- Job: ends the elbow's swing on a lifting manipulator. One is needed on each side of the head, so 200 a year.
- Datum: the head's upper pivot axis; x toward the column, z up, y sideways from the middle.
- Mounting face: the cheek at y = 72 mm, with M10 threads at x = -15 and 18, z = 52. Behind this part the head is solid up to z = 85, as far as x = 20.
- A 40 mm pin cap stands on that face round the pivot.
- What must be caught: a flat finger, 23 mm wide, underside at z = 117, turning about a vertical axis at x = -120. Its tip is 195 mm from that axis. It comes from outside and must stop with its centreline 30° from x.
- A brake disc's underside passes at z = 100, as far as x = 6.
- The arm's beam turns with the finger, and its underside sweeps over this part at z = 126.
- Load: a 300 N push on the arm, 1,935 mm from the elbow axis.

The finger meets the stop about 188 mm from the elbow axis, so the push becomes 300 x 1,935 / 188 = 3.1 kN. Most of it presses the plate inward, against the head.

I cut the plate by laser from 12 mm S355. Its outer face then lies at y = 84, and a finger at 30° touches that face's edge at x = (11.5 + 84 cos 30°) / sin 30° - 120 = 48.5 mm. A horn stands there, 35 mm wide and up to z = 124, so 7 mm of it meets the finger. That leaves 2 mm under the arm's beam. The play in the 11 mm screw holes could tilt the plate and lift the horn's far end by about 2.4 mm, so the plate must be set level before its screws are tightened.

The horn overhangs the solid head by about 45 mm. The inward 2.7 kN bends a section some 60 mm wide: about 85 MPa.

As far as the brake disc reaches, the plate stays below z = 92, clear of it, and its lower edge at z = 36 clears the pin cap. Being flat, the same piece turned over fits the other side. It has no buffer, so the stop must be met slowly.

The model, in OpenSCAD:

```openscad
// Stop plate, drawn lying flat: x and y here are the brief's x and z from the pivot axis, and the thickness runs along z.

$fn = 96;
eps = 0.01;

PIVOT_Z = 2500;
HEAD_REACH = 120;
ELBOW_SWING = 150;
HEAD_IN = 62;
HEAD_T = 10;
STOP_PLATE_T = 12;
STOP_PLATE_SCREWS = [[-15, 52], [18, 52]];
HORN_W = 35;
HORN_TOP = 2624;
FINGER_W = 23;
STOP_EDGE = round(10 * ((FINGER_W / 2 - (HEAD_IN + HEAD_T + STOP_PLATE_T) * cos(ELBOW_SWING)) / sin(ELBOW_SWING) - HEAD_REACH)) / 10;

function xy(c) = [c[0], c[1]];
function unit(v) = v / norm(v);

// The arc of radius r that rounds corner c between its neighbours.
function rounded(before, c, after, r) =
    let (
        u = unit(before - c),
        v = unit(after - c),
        half = acos(u * v) / 2,
        centre = c + unit(u + v) * r / sin(half),
        start = c + u * r / tan(half) - centre,
        from = atan2(start[1], start[0]),
        sweep = sign(cross(-u, v)) * (180 - 2 * half),
        steps = ceil($fn * abs(sweep) / 360)
    )
    [for (i = [0:steps]) centre + r * [cos(from + sweep * i / steps), sin(from + sweep * i / steps)]];

// A polygon through corners [x, y] or [x, y, radius].
module outline(corners) {
    n = len(corners);
    polygon([
        for (i = [0:n - 1])
            let (c = corners[i])
            each len(c) == 3
                ? rounded(xy(corners[(i + n - 1) % n]), xy(c), xy(corners[(i + 1) % n]), c[2])
                : [c]
    ]);
}

module holes(d, points) {
    for (p = points)
        translate([p[0], p[1], -eps])
            cylinder(d = d, h = STOP_PLATE_T + 2 * eps);
}

module stop_plate() {
    top = HORN_TOP - PIVOT_Z;
    rear = STOP_EDGE + HORN_W;
    difference() {
        linear_extrude(STOP_PLATE_T)
            outline([
                [-36, 36, 4],
                [40, 36, 6],
                [rear, 72, 10],
                [rear, top, 3],
                [STOP_EDGE, top],
                [STOP_EDGE, 100, 5],
                [0, 90, 15],
                [-36, 62, 8]
            ]);
        holes(11, STOP_PLATE_SCREWS);
    }
}

stop_plate();
```
